Three toy hand tools hang on the front of an upright board, and a child of three must be able to take them off and put them back one-handed. Design what they hang in.

- Board: 480 mm wide, 9 thick. Six 3 x 30 screws come through it from behind, at 40, 120 and 200 mm either side of the middle, 4.5 mm below the top face of your part.
- Hammer: neck 13 mm; the head above it is 24 wide where it rests, reaches 33 mm to one side and 47 to the other, and is up to 26 thick.
- Wrench: 6 mm flat, neck 13 wide, head 47 wide.
- Screwdriver: 10 mm blade under a 22 mm grip.
- Gears turning on the board come up to 16 mm below your top face.
- A hand may press on the front edge with 30 N.

One per bench, 20,000 a year.

Lifting a tool out of a closed hole takes two movements, so the notches open forward: pull and it's free. Each is 15 mm wide, 2 more than the thickest neck, while the hammer's 24 mm seat still bears on both sides.

The notch centres stand 22 mm from the board, which leaves 9 mm behind the hammer's 26 mm head. At a pitch of 80 mm the hammer and wrench heads are 23.5 mm apart. Five notches fit in 450 mm, two of them spare.

It is a strip of 9 mm plywood, 35 deep, routed, then drilled from behind in a jig, and varnished. Nine millimetres keeps it 7 clear of the gears. The screws sit 40 mm from the nearest notch's centre, in solid wood, with 21 mm of bite.

Pressing the front edge with 30 N levers over the lower rear edge, which its R1 rounding leaves 3.5 mm below the screws: 30 x 35 / 3.5 = 300 N. Shared evenly that is 50 N a screw, but a hand presses in one place, so the nearest screw must be good for all 300. In the side grain of wood of specific gravity 0.5, a 3 mm screw with 21 mm of bite pulls out at about 108 x 0.5² x 3 x 21 = 1700 N; a plywood edge that held only a third of this, 570 N, would still do. The front corners are R15, the notch mouths R2.

CAD program (FreeCAD, mm):

```python
"""Rack. Its back is at y = 0 and its underside at z = 0; the brief's top face is at z = RACK_T."""

import FreeCAD as App
import Part
from FreeCAD import Vector

EDGE_R = 2
SMALL_EDGE_R = 1
RACK_SCREW_L = 30
RACK_PILOT = 2
TIP_ROOM = 1  # beyond the screws' tips
BOARD_T = 9
RACK_L = 450
RACK_W = 35
RACK_T = 9
RACK_R = 15
NOTCHES, NOTCH_W, NOTCH_PITCH, NOTCH_OUT = 5, 15, 80, 22
RACK_SCREW_XS = (-200, -120, -40, 40, 120, 200)


def is_upright(edge):
    return abs(edge.Vertexes[0].Z - edge.Vertexes[-1].Z) > 0.01


def front_edges(shape):
    return [
        e for e in shape.Edges
        if is_upright(e) and abs(e.Vertexes[0].Y + RACK_W) < 0.01
    ]


def make_notch(x):
    r = NOTCH_W / 2
    y = -RACK_W - NOTCH_W
    a, b = Vector(x - r, y, 0), Vector(x + r, y, 0)
    c, d = Vector(x + r, -NOTCH_OUT, 0), Vector(x - r, -NOTCH_OUT, 0)
    outline = Part.Wire([
        Part.LineSegment(a, b).toShape(),
        Part.LineSegment(b, c).toShape(),
        Part.Arc(c, Vector(x, -NOTCH_OUT + r, 0), d).toShape(),
        Part.LineSegment(d, a).toShape(),
    ])
    return Part.Face(outline).extrude(Vector(0, 0, RACK_T))


notches = [
    make_notch((i - (NOTCHES - 1) / 2) * NOTCH_PITCH) for i in range(NOTCHES)
]

pilots = [
    Part.makeCylinder(
        RACK_PILOT / 2,
        RACK_SCREW_L - BOARD_T + TIP_ROOM,
        Vector(x, 0, RACK_T / 2),
        Vector(0, -1, 0),
    )
    for x in RACK_SCREW_XS
]

rack = Part.makeBox(RACK_L, RACK_W, RACK_T, Vector(-RACK_L / 2, -RACK_W, 0))
rack = rack.makeFillet(RACK_R, front_edges(rack))
rack = rack.cut(notches)

# The corners where the notches open to the front
mouths = [
    e for e in front_edges(rack)
    if abs(e.Vertexes[0].X) < RACK_L / 2 - RACK_R - 1
]
rack = rack.makeFillet(EDGE_R, mouths)

rack = rack.makeFillet(SMALL_EDGE_R, [e for e in rack.Edges if not is_upright(e)])

result = rack.cut(pilots)
Part.show(result)
```
